The ballast pump in a model submarine's dry box must lift out from above after two upright screws, without disturbing the tray below.

- Datum: the pump's level axis at the face of its mounting flange; "behind" is toward its motor.
- The motor is 25 mm across and 40 mm long, behind the flange. The pump has two screw ears, 15.5 mm to one side, 13 mm above and below the axis, for 2.9 mm tapping screws.
- The tray's top is 17.5 mm below the axis. It has a slot, 8.4 x 20.4 mm and 2.5 mm deep, centred 4 mm behind the flange.
- Two tray pillars end 10 mm below the axis, with screw holes 12.5 mm behind the flange and 15.4 mm to each side, for 2.2 mm tapping screws.
- The lid is 30 mm above the axis.
- On the ears' side, the battery's fence starts 18.3 mm from the axis. It stands from 14 mm behind the flange onward, and its top is 3.5 mm below the axis. On the other side, the control board ends 18.5 mm from the axis.
- Pump: 91 g, 0.12 N m peak, in warm air.
- 60 a year.

An upright plate behind the flange holds the pump, and two small feet carry the plate. I print it in ASA like a flat slab with the feet standing on it, which needs little support and stands the warmth.

The plate is 8 mm thick, so the pump's tapping screws get a long hold in their 2.5 mm pilots. A U-shaped opening of 25.4 mm, open at the top, clears the motor by 0.2 mm all round.

A 20 mm tenon below the plate drops into the tray's slot and finds the place, so the two screws only have to hold it down. The feet are 3 mm thick and rest on the pillars, where a screwdriver reaches them from above. Across their 30.8 mm spacing, the peak torque gives 0.12 / 0.0308 = 4 N on each, a light load. The top ends 17.3 mm above the axis, well under the lid.

The plate passes the control board by 0.3 mm. At its full 5.6 mm width, the foot on the ears' side would pass the battery's fence by only 0.1 mm, less than the tenon's 0.2 mm play, and could jam there. So I take 0.3 mm off that side of the foot: it passes the fence by 0.4 mm, and its screw's head still lies wholly on it.

The model, in CadQuery:

```python
"""Pump bracket, in the boat's coordinates: x to starboard, y forward, z up.
The brief's datum is at PUMP_AT; the pump's axis runs along x, with the motor toward -x."""

import cadquery as cq

SIDES = (-1, 1)  # the two ways from the pump's axis
LEDGE_Z = 46
HOSE_Z = 57
TRAY_T = 2.5
TRAY_Z = LEDGE_Z + TRAY_T
PUMP_AT = (44, 356, HOSE_Z + 9)
PUMP_MOTOR = (25, 40)
PUMP_EAR = (15.5, 13)
PUMP_BRACKET, PUMP_TENON, PUMP_FOOT, PUMP_FOOT_Z, PUMP_FOOT_Y = (37.5, 8), 20, (9, 5.6, 3), 56, 15.4  # width, thickness; feet: size, underside, from the axis
PUMP_FEET = [(PUMP_AT[0] - PUMP_BRACKET[1] - PUMP_FOOT[0] / 2, PUMP_AT[1] + k * PUMP_FOOT_Y) for k in SIDES]
PUMP_FOOT_CUT = 0.3  # off the outer side of the foot on the ears' side, to clear the battery's fence
PUMP_SCREWS = [(PUMP_AT[1] + PUMP_EAR[0], PUMP_AT[2] + k * PUMP_EAR[1]) for k in SIDES]  # y, z
PILOT = 2.5

(x, y, z), (wide, thick) = PUMP_AT, PUMP_BRACKET

tenon = (
    cq.Workplane("YZ", origin=(x, 0, 0))
    .moveTo(y, LEDGE_Z + TRAY_T)
    .rect(PUMP_TENON, 2 * TRAY_T)
    .extrude(-thick)
    .edges("|X and <Z")
    .chamfer(0.8)
)
wall = (
    cq.Workplane("YZ", origin=(x, 0, 0))
    .moveTo(y - PUMP_FOOT_Y - PUMP_FOOT[1] / 2, TRAY_Z + 0.3)
    .rect(wide, z + 17 - TRAY_Z, centered=False)
    .extrude(-thick)
    .union(tenon)
    .moveTo(y, z + 20)
    .slot2D(40 + PUMP_MOTOR[0] + 0.4, PUMP_MOTOR[0] + 0.4, 90)
    .cutBlind(-thick)
    .pushPoints(PUMP_SCREWS)
    .circle(PILOT / 2)
    .cutBlind(-thick)
)

feet = (
    cq.Workplane("XY", origin=(0, 0, PUMP_FOOT_Z))
    .pushPoints(PUMP_FEET)
    .rect(PUMP_FOOT[0], PUMP_FOOT[1])
    .extrude(PUMP_FOOT[2])
    .pushPoints(PUMP_FEET)
    .circle(1.25)
    .cutBlind(PUMP_FOOT[2])
)
fence = (  # beside the battery's fence
    cq.Workplane("XY", origin=(PUMP_FEET[1][0], PUMP_FEET[1][1] + PUMP_FOOT[1] / 2, PUMP_FOOT_Z))
    .rect(PUMP_FOOT[0], 2 * PUMP_FOOT_CUT)
    .extrude(PUMP_FOOT[2])
)

result = wall.union(feet.cut(fence))
```
